- Hollow shaft that joins motor, brake and 100:1 reducer in a robot joint. Two an arm, 80 a year.
- Datum: rear face of the reducer's input, 42 mm outside, with six M3 threads 4.8 mm deep on a 35.5 mm circle. The reducer's fixed body starts 6 mm in front.
- Behind the datum, in order:
  - motor rotor, bore 51 mm, from 1 to 14 mm, bonded;
  - brake disc, floating on a hexagon 21 mm across flats, from 16.5 to 24.5 mm;
  - bearing 20 × 32 × 7, from 28 to 35 mm, pressed on from the rear;
  - encoder hub, bore 20.04 mm, from 35 mm, bonded;
  - another bearing, from 39.3 mm: stay clear.
- A 15 mm cable tube runs through the middle and turns separately.
- 2,000 rpm; 1.8 N m from the brake.

Inertia on this shaft counts 100² times at the joint, so it is aluminium, about a third of steel's weight. I take 7075 for the hexagon, which the loose brake disc knocks against. It is turned, with the seats of rotor, bearing and hub in one chucking so that they run true. The recess at the front opens the other way, so it is bored in a second chucking, in soft jaws turned to fit the rotor's seat. The hexagon is milled afterwards.

The diameters step down toward the rear, so rotor, brake, bearing and hub all slide on from that end. At the front a 2.5 mm deep recess centres the shaft on the reducer's 42 mm input, and a 55 mm collar stops the rotor. The rotor's seat is 50.96 mm, which leaves a glue line.

Six M3 screws go in from behind, their heads sunk 6.5 mm into the rotor's seat. The hexagon's flats face them.

The 16.4 mm bore clears the cable tube by 0.7 mm all round and leaves a 1.8 mm wall under the bearing. The tail ends 38.5 mm behind the datum, 0.8 mm short of the next bearing.

The model, in build123d:

```python
"""Large rotor shaft. The datum, the rear face of the reducer's input, is at z = -33.5; the rear is toward -z."""

import math
from collections import namedtuple
from build123d import *

BOND = 0.04
BREAK = 0.3
RACE_FIT = 0.006
Z = Vector(0, 0, 1)
Gear = namedtuple("Gear", "size torques od flange pcd count m body depth out length bore shaft out_d out_pcd out_count out_m in_d in_pcd grams")
Motor = namedtuple("Motor", "torque od stack overhang gap_d bore rim lead grams")
Brake = namedtuple("Brake", "torque d bolts cap_r bore flats corners hub grams")  # cap_r: radius of the cap that carries the brake from behind; 0 for a brake with a flange of its own
Module = namedtuple("Module", "name gear motor brake sleeve end rear_r tube disc disc_r window web rim_r rim_count rim_m lug_angle buffer")
LARGE = Module("Large", Gear(25, (87, 140, 204), 115, 9, 102, 12, 4, 90, 27.5, 21, 55.5, 29, 35, 76, 57, 12, 4, 42, 35.5, (1428, 420, 200)),
               Motor(1.4, 85, 13, 5.5, 63, 51, 2.2, 4, (164, 168, 120)), Brake(1.8, 62, 27.5, 34, 27, 21, 23.4, 8, (180, 26)), 95, -55.5, 44.2, 15, 8, 53, 40, 1.3, 49, 8, 4, 45, 3)
BRAKE_LENGTH = 11
BRAKE_FLANGE = 2
CAP_POCKET = 5.5
CAP_LENGTH = 14
ROTOR_BEARING = (20, 32, 7)
RACE_INSET = 1


def input_end(s):
    return s.gear.out + 1 - s.gear.length


def capped(s):
    return bool(s.brake.cap_r)


def stack_span(s):
    """Rear and front end of the motor's rotor; its front lies 1 mm behind the reducer's input."""
    top = input_end(s) + (-1 if capped(s) else 1.5)
    return top - s.motor.stack, top


def brake_face(s):
    return s.end - (CAP_POCKET if capped(s) else BRAKE_FLANGE)


def rear_face(s):
    return s.end - (CAP_LENGTH if capped(s) else BRAKE_FLANGE)


def polar(r, degrees):
    return r * math.cos(math.radians(degrees)), r * math.sin(math.radians(degrees))


def ring_of(r, count, start=0, u=0, v=0):
    return [(u + a, v + b) for a, b in (polar(r, start + 360 * k / count) for k in range(count))]


def outline(points, radius=0):
    """A face through (u, v) or (u, v, corner radius)."""
    face = Face(Wire.make_polygon([(p[0], p[1], 0) for p in points]))
    face = face if face.normal_at().Z > 0 else Face(Wire.make_polygon([(p[0], p[1], 0) for p in reversed(points)]))
    for p in points:
        if r := (p[2] if len(p) > 2 else radius):
            face = face.fillet_2d(r, [face.vertices().sort_by_distance((p[0], p[1], 0))[0]])
    return face


def hexagon(flats):
    """With a flat toward +x."""
    return outline(ring_of(flats / math.sqrt(3), 6, 30))


def section(points, edge=BREAK):
    """The half section (r, z) of a round piece, its outside corners broken."""
    area = sum(a[0] * b[1] - b[0] * a[1] for a, b in zip(points, points[1:] + points[:1]))
    broken = []
    for a, p, b in zip(points[-1:] + points[:-1], points, points[1:] + points[:1]):
        before, here, after = Vector(a), Vector(p), Vector(b)
        turn = (here - before).normalized().cross((after - here).normalized()).Z * math.copysign(1, area)
        if edge and p[0] and turn > 0.99 and min((here - before).length, (after - here).length) > 2.5 * edge:
            broken += [tuple(here + (q - here).normalized() * edge)[:2] for q in (before, after)]
        else:
            broken.append(p)
    return Plane.XZ * outline(broken)


Drilling = namedtuple("Drilling", "at along d depth kind sink pitch")


def drilled(builder, holes):
    """Cuts the holes, and keeps them and the blank with the piece for its programs."""
    blank, cutters = builder.part, []
    for h in holes:
        plane = Plane(h.at, z_dir=h.along)
        cutters.append(Solid.make_cylinder(h.d / 2, h.depth, plane))
        if h.kind == "tap":  # the tap drill goes three pitches further
            cutters.append(Solid.make_cylinder((h.d - h.pitch) / 2, h.depth + 3 * h.pitch, plane))
        if h.kind == "ream":
            cutters.append(Solid.make_cylinder(h.d / 2 - 0.05, h.depth + 0.8, plane))
        if h.kind == "countersink":
            cutters.append(Solid.make_cone(h.sink[0] / 2, 0, h.sink[0] / 2, plane))
        elif h.sink:
            cutters.append(Solid.make_cylinder(h.sink[0] / 2, h.sink[1], plane))
    piece = blank.cut(*cutters) if cutters else blank
    piece.blank, piece.holes = blank, holes
    return piece


def rotor_hub_end(s):
    return stack_span(s)[0] - 0.5


def rotor_screw_seat(s):
    return input_end(s) - (8 if capped(s) else 4)


def rotor_bearing_z(s):
    return rear_face(s) + RACE_INSET


def hexagon_end(s):
    return rotor_bearing_z(s) + ROTOR_BEARING[2] if capped(s) else brake_face(s) + BRAKE_LENGTH - s.brake.hub - 0.5


def tail_d(s):
    return ROTOR_BEARING[0] if capped(s) else s.brake.flats - 0.1


s = LARGE

low, top, hub, step = input_end(s), stack_span(s)[1], rotor_hub_end(s), hexagon_end(s)
seat, drive, journal = (s.motor.bore - BOND) / 2, s.brake.corners / 2, (tail_d(s) + RACE_FIT * capped(s)) / 2
bore, end = (s.tube / 2 + 0.7, rear_face(s) - 2.5) if capped(s) else (s.tube / 2 + 0.35, step - 3.3)
with BuildPart() as shaft:
    revolve(section([(bore, low), (s.gear.in_d / 2, low), (s.gear.in_d / 2, low + 2.5), (seat + 2, low + 2.5), (seat + 2, top), (seat, top), (seat, hub),
                     (drive, hub), (drive, step), (journal, step), (journal, end), (bore, end)]), Axis.Z)
    turned = shaft.part
    with BuildSketch(Plane.XY.offset(step)):  # its flats face the six screws
        Circle(drive + 2)
        add(hexagon(s.brake.flats), mode=Mode.SUBTRACT)
    extrude(amount=hub - step, mode=Mode.SUBTRACT)
piece = drilled(shaft, [Drilling(Vector(u, v, hub), Z, 3.2, low - hub, "drill", (5.8, rotor_screw_seat(s) - hub), 0) for u, v in ring_of(s.gear.in_pcd / 2, 6)])
piece.turned = turned

result = piece
```
